A 200 g vacuum chamber has to sit on a microscope stage and be locked there at any heading, with a conducting path between them; a hand may press down on it with 40 N, 70.5 mm from the stage axis, and 100 mounts a year are needed. The stage is a flat plate with a central M4 stud, 5 mm long. Measured up from the sole of the chamber's 32 mm round boss, the boss has a 16 mm bore, 5 mm deep, and a radial M3 set screw at 2.7 with a 90° cone point, 0.7 mm across at its tip; a channel right across the sole, 2 mm wide and 0.5 mm deep, vents the bore; a heel beside the boss lies level with the sole and must not touch the stage, and the whole works in high vacuum. The chamber is of anodised aluminium.

Screwing the whole chamber onto the stud would leave its heading to chance, so the mount goes on first and the chamber is set over it. It is turned from 6061-T6, tapped M4 through the middle and not anodised, so that it conducts. The chamber's anodised sole insulates, so the path runs through the set screw, whose cone bears on the bare post: the M3 thread in the boss must be masked when the chamber is anodised.

A flange as wide as the boss, 32 mm, and 1.5 thick carries the sole and keeps the heel 1.5 mm off the stage. The post is 15.9 mm across, which gives 0.1 mm of clearance, and it ends 0.2 mm short of the bore's end, so the chamber rests on the flange.

A groove 1.3 mm deep runs all round the post, so the screw finds it at every heading. The groove is set low: its upper flank starts level with the screw's axis and its lower flank 0.6 mm further down. The cone therefore bears on the upper flank only and pulls the chamber down onto the flange. Whether it holds against the 40 N is to be tested.

The part in FreeCAD (millimetres):

```python
"""Stage adapter. z = 0 is the stage's face; the chamber's sole, from which the brief measures, is at HEEL_Z."""

import FreeCAD as App
import Part
from FreeCAD import Vector

BREAK = 0.2
HEEL_Z = 1.5
FOOT_D, BOSS_BORE, BOSS_DEPTH = 32, 16, 5
POST_D, POST_TOP = BOSS_BORE - 0.1, HEEL_Z + BOSS_DEPTH - 0.2
STAGE_THREAD = 4  # M4 stud of a screw-on SEM stage
SCREW_Z = 4.2
VEE_DEPTH, VEE_ROOT = 1.3, 0.6  # the screw's cone bears on the upper flank only, and draws the chamber down
VEE = [(POST_D / 2, SCREW_Z + VEE_DEPTH), (POST_D / 2 - VEE_DEPTH, SCREW_Z),
       (POST_D / 2 - VEE_DEPTH, SCREW_Z - VEE_ROOT), (POST_D / 2, SCREW_Z - VEE_ROOT - VEE_DEPTH)]

# Half section (radius, z), from the top of the bore round to its foot
section = [
    (STAGE_THREAD / 2, POST_TOP),
    (POST_D / 2 - BREAK, POST_TOP),
    (POST_D / 2, POST_TOP - BREAK),
    *VEE,
    (POST_D / 2, HEEL_Z),
    (FOOT_D / 2 - BREAK, HEEL_Z),
    (FOOT_D / 2, HEEL_Z - BREAK),
    (FOOT_D / 2, BREAK),
    (FOOT_D / 2 - BREAK, 0),
    (STAGE_THREAD / 2, 0),
]
points = [Vector(r, 0, z) for r, z in section]
profile = Part.Face(Part.makePolygon(points + points[:1]))
adapter = profile.revolve(Vector(0, 0, 0), Vector(0, 0, 1), 360)

result = adapter
Part.show(result)
```
